This is the elbow body of a 10 kg robot arm, 400 a year. Take the elbow axis as y and the forearm axis as parallel to x, at z = 120 mm. The elbow reducer (Ø133 flange, Ø113 pilot 17 long, sixteen M5 on Ø123) seats at y = −24. Its motor (130 square, Ø110 pilot, four M8 on Ø145) seats at y = 105. At x = 125 a ring with a Ø122 spigot and eight M6 on Ø136 carries the forearm. Behind it lies a motor with a 60 mm flange and 8 mm corner radii, its axis at y = 38, z = 120, put in from the rear. It is screwed to a gear case on the ring, whose ear has the flange's outline and goes in from the front. A cable box with four M5 on 82 × 86 sits at y = −82, centred on x = 10, z = 136. The lower arm turns past at y = −65, up to z = 69. A wire feeder needs four M8 on 143 × 40 on top. The drive's peak is 612 N m. Two steel posts Ø18, pressed 28 mm into the elbow face at x = −73, z = 65 and x = 53, z = 68.5, carry the bumpers that end the swing, and must bear that peak. The large motor's leads leave the barrel by an M25 × 1.5 connector that faces +y at x = −84, y = 92, z = 86. A cover with four M4 on Ø144 shuts the barrel at x = −102.

Two crossing hollow bodies with cable ways between them call for a cored casting, and 400 a year suits sand. A356 keeps the weight on the shoulder low.

The barrel round the forearm axis is Ø158 with a Ø146 bore. The small motor's flange corner reaches 38 + 22 sideways and 22 up, plus its 8 mm radius: 72 mm from the axis, inside the bore's 73. That leaves 6 mm of wall, and 4.6 where a milled way gives the flange 2.5 mm of play.

The elbow face is milled at y = −62, 3 mm clear of the arm, and up to z = 84. At that height the barrel's bore would reach 63.5 mm out and the cut would open it, so an Ø18 rib runs inside the barrel there.

Reducer bore and motor pilot are finished in one set-up, because a long gear joins them. The large motor sits on a 140 mm square flange, 18 thick, at the end of a neck with 12 mm of wall.

CAD program (CadQuery, mm):

```python
"""Elbow housing. J3 is the elbow axis, and J4 the forearm axis."""

import math
import cadquery as cq

ELBOW_OFFSET = 120
UP, DOWN, NEAR, FAR, AHEAD, BACK = (0, 0, 1), (0, 0, -1), (0, -1, 0), (0, 1, 0), (1, 0, 0), (-1, 0, 0)
STOCK = 3  # machining stock on castings
BLEND = 4  # where the walls of a casting meet
LEAD = 0.5  # lead-in chamfer of seats and spigots
PITCH = {3: 0.5, 4: 0.7, 5: 0.8, 6: 1, 8: 1.25, 10: 1.5, 12: 1.75, 16: 2}


class Holes:
    """A set of like holes: their mouths, the way the mouths face, and their sizes."""

    def __init__(self, spots, out, d, depth, kind="drill", through=False, sink=(), fine=0):
        self.spots = spots
        self.out = out
        self.d = d
        self.depth = depth
        self.kind = kind  # drill, tap or ream
        self.through = through
        self.sink = sink  # counterbore: diameter, depth
        self.fine = fine  # pitch, if not coarse

    @property
    def pitch(self):
        return self.fine or PITCH[self.d]

    @property
    def core(self):
        """Diameter of the drill."""
        return round(self.d - self.pitch + 0.01, 1) if self.kind == "tap" else self.d - 0.2 * (self.kind == "ream")

    @property
    def drilled(self):
        """Depth of the drill's full diameter."""
        return self.depth + (0 if self.through or self.kind == "drill" else 3 * self.pitch if self.kind == "tap" else 1.5)


class Seat:
    """A machined bore: the middle of its mouth, the way it faces, and the diameter at which it is cored."""

    def __init__(self, at, out, d, depth, cored=0, lead=LEAD):
        self.at = at
        self.out = out
        self.d = d
        self.depth = depth
        self.cored = cored
        self.lead = lead


def frame(at, out, x):
    return cq.Plane(at, x, out)


def polar(r, angle):
    return r * math.cos(math.radians(angle)), r * math.sin(math.radians(angle))


def spaced(count, first=0):
    return [first + k * 360 / count for k in range(count)]


def circle_of(pcd, angles, z, place):
    return [place.toWorldCoords((*polar(pcd / 2, a), z)).toTuple() for a in angles]


def corners(a, b):
    return [(-a, -b), (a, -b), (a, b), (-a, b)]


BIG_PCD = 145
BIG_PILOT = 110
BIG_PILOT_L = 6
SMALL_FLANGE = 60
SMALL_CORNER = 8
MOTOR_BOLTS = spaced(4, 45)
WRIST_CLIP_SCREW, WRIST_CLIP_REACH = 5, 15
SMALL_PCD, SMALL_SCREW, SMALL_PILOT, SMALL_PILOT_L = 123, 5, 113, 17  # compact size 25, for J3
CASE_BOLTS = spaced(16, 11.25)
RING_CORD, RING_GAP = 2, 1.6  # O-rings under the reducer's spigot and the large motor's flange, squeezed by a fifth
MOTOR_GROOVE_D = BIG_PILOT + 2.6 * RING_CORD
J3_SEAT, J3_FACE = -24, 105
J3_UNIT, J3_MOTOR = frame((0, J3_SEAT, 0), NEAR, AHEAD), frame((0, J3_FACE, 0), NEAR, DOWN)  # on the elbow
GAUGE_PIN = 6
J3_ZERO = (82, -65)
BARREL_D, BARREL_BORE, BARREL_X, BARREL_FLANGE = 158, 146, (-102, 125), 20
HOUSING_D, HOUSING_Y, HOUSING_TOP, HOUSING_REAR, ELBOW_FACE_TOP = 162, (-62, 33), 86, -90, 84
NECK_D, NECK_BORE, MOTOR_FLANGE, MOTOR_FLANGE_T, J3_RECESS_D = 128, 104, 140, 18, 147
PAD_X, PAD_Z, PAD_Y, PAD, PAD_WINDOW, PAD_WINDOW_AT = 10, 136, -82, (112, 102), (64, 52), (4, 137)
JUNCTION_SCREW = (41, 43)
TOP_BOSSES, TOP_BOSS_D, TOP_BOSS_Z = [(x, y) for x in (-65, 78) for y in (-20, 20)], 22, 203
BUMPERS = [(-73, 65), (53, 68.5)]
BUMPER_POST = 18
BUMPER_POST_SUNK = 28
BUMPER_BOSS = (32, 38)
BARREL_POST, BARREL_CLIP_Z = ((-8, 8), (-61, -47), (125, 178)), 148  # carries the clip of the wrist's cables
ZERO_LUG = (18, 18)
BARREL_RIB_Z, BARREL_RIB_D = ELBOW_FACE_TOP - 2, 18  # inside the barrel, behind the step that is milled for the J3 face
OUTLET_AT = (-84, 92, 86)
OUTLET_D, OUTLET_BOSS = 25, 36  # M25 x 1.5: the connectors on its short leads pass the thread, and it is screwed in before they are plugged
RING_X = (125, 173)
RING_SPIGOT = 122
RING_PCD = 136
RING_BOLTS, RING_PIN = [60, 90, 120, 150, 205, 240, 270, 300], 180
GEAR_MODULE = 1
GEAR_TEETH = 51
PINION_TEETH = 25
GEAR_CENTRES = GEAR_MODULE * (GEAR_TEETH + PINION_TEETH) / 2
GEAR_CASE_ROOM_X, MOTOR_WAY_X, MOTOR_WAY_PLAY = 67, 35, 2.5  # how far back the barrel is cored for the gear case, and milled for the motor's flange
BARREL_AXIS = frame((0, 0, ELBOW_OFFSET), AHEAD, FAR)
RING_PLACE = frame((RING_X[0], 0, ELBOW_OFFSET), AHEAD, FAR)
BARREL_CLIP_PLACE = frame((BARREL_POST[0][0], sum(BARREL_POST[1]) / 2, BARREL_CLIP_Z), BACK, DOWN)
J3_RECESS = Seat((0, HOUSING_Y[0], 0), NEAR, J3_RECESS_D, J3_SEAT - HOUSING_Y[0], J3_RECESS_D - 2 * STOCK)
J3_BORE = Seat((0, J3_SEAT, 0), NEAR, SMALL_PILOT, SMALL_PILOT_L + RING_GAP, SMALL_PILOT - 2 * STOCK)
J3_GROOVE = Seat((0, J3_FACE, 0), FAR, MOTOR_GROOVE_D, RING_GAP, NECK_BORE, 0)
J3_PILOT = Seat((0, J3_FACE - RING_GAP, 0), FAR, BIG_PILOT, BIG_PILOT_L, NECK_BORE)
J3_PORT = Holes([(NECK_D / 2, 60, 0)], AHEAD, 10, (NECK_D - NECK_BORE) / 2 + 1, "tap", True, (16, 1), 1)
RING_SEAT = Seat((BARREL_X[1], 0, ELBOW_OFFSET), AHEAD, RING_SPIGOT, BARREL_FLANGE, RING_SPIGOT - 2 * STOCK)
J3_CASE_THREADS = Holes(circle_of(SMALL_PCD, CASE_BOLTS, 0, J3_UNIT), NEAR, SMALL_SCREW, 12, "tap")
J3_MOTOR_THREADS = Holes(circle_of(BIG_PCD, MOTOR_BOLTS, 0, J3_MOTOR), FAR, 8, MOTOR_FLANGE_T, "tap", True)
BUMPER_HOLES = Holes([(x, HOUSING_Y[0], z) for x, z in BUMPERS], NEAR, BUMPER_POST, BUMPER_POST_SUNK, "ream")
JUNCTION_THREADS = Holes([(PAD_X + x, PAD_Y, PAD_Z + z) for x, z in corners(*JUNCTION_SCREW)], NEAR, 5, 12, "tap")
TOP_BOSS_THREADS = Holes([(x, y, TOP_BOSS_Z) for x, y in TOP_BOSSES], UP, 8, 10, "tap")  # for a wire feeder
OUTLET_THREAD = Holes([OUTLET_AT], FAR, OUTLET_D, 40, "tap", True, fine=1.5)
REAR_COVER_THREADS = Holes(circle_of(BARREL_BORE - 2, spaced(4), BARREL_X[0], BARREL_AXIS), BACK, 4, 8, "tap")
BARREL_THREADS = Holes(circle_of(RING_PCD, RING_BOLTS, 0, RING_PLACE), AHEAD, 6, 15.5, "tap")
BARREL_DOWEL = Holes(circle_of(RING_PCD, [RING_PIN], 0, RING_PLACE), AHEAD, 6, 9, "ream")
BARREL_CLIP_THREAD = Holes(circle_of(2 * WRIST_CLIP_REACH, [0], 0, BARREL_CLIP_PLACE), BACK, WRIST_CLIP_SCREW, 11.5, "tap")
ELBOW_EARTH = Holes([(47, PAD_Y, PAD_WINDOW_AT[1] + z) for z in (-10, 10)], NEAR, 6, 16, "tap", True)  # in the junction box, for the main loom and the wrist's
ELBOW_ZERO = Holes([(polar(*J3_ZERO)[0], HOUSING_Y[0], polar(*J3_ZERO)[1])], NEAR, GAUGE_PIN, 10, "ream")


def turned(points, plane, origin=(0, 0, 0)):
    """A solid of revolution through (radius, place along the axis), each with a corner radius if it has one.

    The axis is the plane's y.
    """
    profile = cq.Sketch().polygon([p[:2] for p in (*points, points[0])])
    for x, y, radius in [p for p in points if len(p) == 3]:
        profile = profile.vertices(cq.selectors.NearestToPointSelector((x, y, 0))).fillet(radius).reset()
    return cq.Workplane(plane, origin=origin).placeSketch(profile).revolve(360, (0, 0, 0), (0, 1, 0))


def block(x, y, z):
    """A box between two limits on each axis."""
    return cq.Workplane("XY", origin=(x[0], y[0], z[0])).box(x[1] - x[0], y[1] - y[0], z[1] - z[0], centered=False)


def rod(at, way, d, length):
    return cq.Solid.makeCylinder(d / 2, length, cq.Vector(at), cq.Vector(way))


def join(body, part, radius):
    """Adds a part to a body, and blends the edges along which they meet."""
    old = cq.Compound.makeCompound(body.edges().vals() + part.edges().vals())

    def is_new(edge):
        points = [edge.positionAt(t) for t in (0.3, 0.6)]
        return any(cq.Vertex.makeVertex(*p.toTuple()).distance(old) > 1e-3 for p in points)

    return body.union(part).edges().filter(is_new).fillet(radius)


def drill(body, *sets):
    """Cuts sets of holes into a body. Threads are plain, at their major diameter."""
    cutters = []
    for holes in sets:
        steps = [*([holes.sink] if holes.sink else []), (holes.d, holes.depth), *([(holes.core, holes.drilled)] if holes.drilled > holes.depth else [])]
        cutters += [rod(p, cq.Vector(holes.out) * -1, d, depth) for p in holes.spots for d, depth in steps]
    return body.cut(cq.Workplane().newObject(cutters))


def bore(body, *seats):
    """Cuts seats, each with its lead-in, into a body. The cut takes the stock above the mouth too."""
    for seat in seats:
        at, out, r = cq.Vector(seat.at), cq.Vector(seat.out), seat.d / 2
        body = body.cut(rod(at + out * (STOCK + 1), out * -1, seat.d, seat.depth + STOCK + 1))
        if seat.lead:
            body = body.cut(cq.Solid.makeCone(r + seat.lead, r - seat.lead, 2 * seat.lead, at, out * -1))
    return body


def core_of(seat):
    """What the core leaves of a seat in the casting."""
    out = cq.Vector(seat.out)
    return rod(cq.Vector(seat.at) + out * (2 * STOCK), out * -1, seat.cored, seat.depth + STOCK)


def elbow_casting():
    (x0, x1), (y0, y1), r = BARREL_X, HOUSING_Y, HOUSING_D / 2
    barrel_axis = ("ZX", (0, 0, ELBOW_OFFSET))

    # round the J3 reducer, and out to its motor
    profile = (
        cq.Sketch()
        .circle(r)
        .polygon([polar(r, 186), (r, 0), (r, HOUSING_TOP), (HOUSING_REAR, HOUSING_TOP), polar(r, 186)])
        .clean()
    )
    neck = turned([(0, y1 - 1), (NECK_D / 2 + 5, y1 - 1), (NECK_D / 2, y1 + 3, 6), (NECK_D / 2, J3_FACE), (0, J3_FACE)], "ZY")
    flange = (
        cq.Workplane("XZ", origin=(0, J3_FACE + STOCK, 0))
        .rect(MOTOR_FLANGE, MOTOR_FLANGE)
        .extrude(MOTOR_FLANGE_T + STOCK)
        .edges("|Y")
        .fillet(14)
    )
    housing = (
        cq.Workplane("XZ", origin=(0, y1, 0))
        .placeSketch(profile)
        .extrude(y1 - y0 + STOCK)
        .faces(">Y")
        .edges()
        .fillet(6)
        .union(neck)
        .union(flange)
    )

    room = turned([(0, x0 - 10), (BARREL_BORE / 2, x0 - 10), (BARREL_BORE / 2, x1 - BARREL_FLANGE, 2), (RING_SEAT.cored / 2, x1 - BARREL_FLANGE), (RING_SEAT.cored / 2, x1 + 10), (0, x1 + 10)], *barrel_axis)
    ear_z = (ELBOW_OFFSET - SMALL_FLANGE / 2 - 4, ELBOW_OFFSET + SMALL_FLANGE / 2 + 4)
    ear_way = (  # the gear case's ear passes here
        cq.Workplane("YZ", origin=(x1 - BARREL_FLANGE - 1, 0, ELBOW_OFFSET))
        .circle(BARREL_BORE / 2 - 0.5)
        .extrude(BARREL_FLANGE + 10)
        .intersect(block((x1 - BARREL_FLANGE - 5, x1 + 15), (0, BARREL_BORE), ear_z))
    )
    room = (
        room.union(ear_way)
        .cut(housing)
        .union(rod((GEAR_CASE_ROOM_X, 0, ELBOW_OFFSET), AHEAD, BARREL_BORE, r + 2 - GEAR_CASE_ROOM_X))
        .cut(rod((x0 - 20, y0, BARREL_RIB_Z), AHEAD, BARREL_RIB_D, x1 - x0 + 20))
        .cut(block((PAD_X - PAD[0] / 2, PAD_X + PAD[0] / 2), (PAD_Y, y0 + 3), (HOUSING_TOP - 5, PAD_Z - JUNCTION_SCREW[1] + 8)))
    )
    for spot in REAR_COVER_THREADS.spots:
        room = room.cut(rod(cq.Vector(spot) - cq.Vector(20, 0, 0), AHEAD, 11, 56))
    for x, y in TOP_BOSSES:
        room = room.cut(rod((x, y, TOP_BOSS_Z), DOWN, TOP_BOSS_D - 4, 19))
    window = (
        cq.Workplane("XZ", origin=(PAD_WINDOW_AT[0], -50, PAD_WINDOW_AT[1]))
        .rect(*PAD_WINDOW)
        .extrude(50)
        .edges("|Y")
        .fillet(10)
    )
    room = room.union(window).cut(block(*BARREL_POST)).cut(rod(BUMPER_HOLES.spots[1], FAR, *BUMPER_BOSS))

    pad = (
        cq.Workplane("XZ", origin=(PAD_X, -35, PAD_Z))
        .rect(*PAD)
        .extrude(-35 - PAD_Y + STOCK)
        .edges("|Y")
        .fillet(8)
    )
    gusset = (
        cq.Workplane("XZ", origin=(0, 8, 0))
        .polyline([(r - 8, 0), (r + 32, 48), (r - 8, 48)])
        .close()
        .extrude(16)
    )
    bosses = cq.Workplane().newObject([rod((x, y, TOP_BOSS_Z + STOCK), DOWN, TOP_BOSS_D, 16) for x, y in TOP_BOSSES])

    elbow = turned([(0, x0 - STOCK - 2), (BARREL_D / 2, x0 - STOCK), (BARREL_D / 2, x1 + STOCK), (0, x1 + STOCK + 2)], *barrel_axis)
    elbow = join(elbow, housing, BLEND)
    elbow = join(elbow, pad, BLEND + 1)
    elbow = join(elbow, gusset, BLEND - 1)
    elbow = join(elbow, bosses, BLEND - 1)
    return (
        elbow.union(rod(cq.Vector(OUTLET_AT) + cq.Vector(0, STOCK, 0), NEAR, OUTLET_BOSS - 1, 40))
        .union(rod(cq.Vector(ELBOW_ZERO.spots[0]) - cq.Vector(0, STOCK, 0), FAR, ZERO_LUG[0], ZERO_LUG[1] + STOCK))
        .cut(room)
        .cut(core_of(J3_RECESS))
        .cut(core_of(J3_BORE))
        .cut(turned([(0, J3_SEAT), (NECK_BORE / 2, J3_SEAT), (NECK_BORE / 2, 7), (r - 11, 7, 6), (r - 11, y1 - 9, 6), (NECK_BORE / 2, y1 - 9, 4), (NECK_BORE / 2, J3_FACE + 10), (0, J3_FACE + 10)], "ZY"))
    )


def motor_way():
    """The room that is milled into the barrel for the gear case's ear and the J4 motor's flange."""
    return (
        cq.Workplane("YZ", origin=(MOTOR_WAY_X, GEAR_CENTRES, ELBOW_OFFSET))
        .rect(SMALL_FLANGE + 2 * MOTOR_WAY_PLAY, SMALL_FLANGE + 2 * MOTOR_WAY_PLAY)
        .extrude(BARREL_X[1] - MOTOR_WAY_X)
        .edges("|X")
        .fillet(SMALL_CORNER + MOTOR_WAY_PLAY)
    )


elbow = (
    elbow_casting()
    .intersect(block(BARREL_X, (PAD_Y, J3_FACE), (-200, TOP_BOSS_Z)))
    .cut(block((-200, 200), (PAD_Y, HOUSING_Y[0]), (-100, ELBOW_FACE_TOP)))
    .cut(rod(OUTLET_AT, FAR, OUTLET_BOSS, 10))
)
elbow = bore(elbow, J3_RECESS, J3_BORE, J3_GROOVE, J3_PILOT, RING_SEAT)
elbow = elbow.cut(motor_way())
elbow = drill(elbow, J3_CASE_THREADS, J3_MOTOR_THREADS, J3_PORT, BUMPER_HOLES, JUNCTION_THREADS, TOP_BOSS_THREADS, OUTLET_THREAD, REAR_COVER_THREADS, BARREL_THREADS, BARREL_DOWEL)
elbow = drill(elbow, BARREL_CLIP_THREAD, ELBOW_EARTH, ELBOW_ZERO)

result = elbow
```
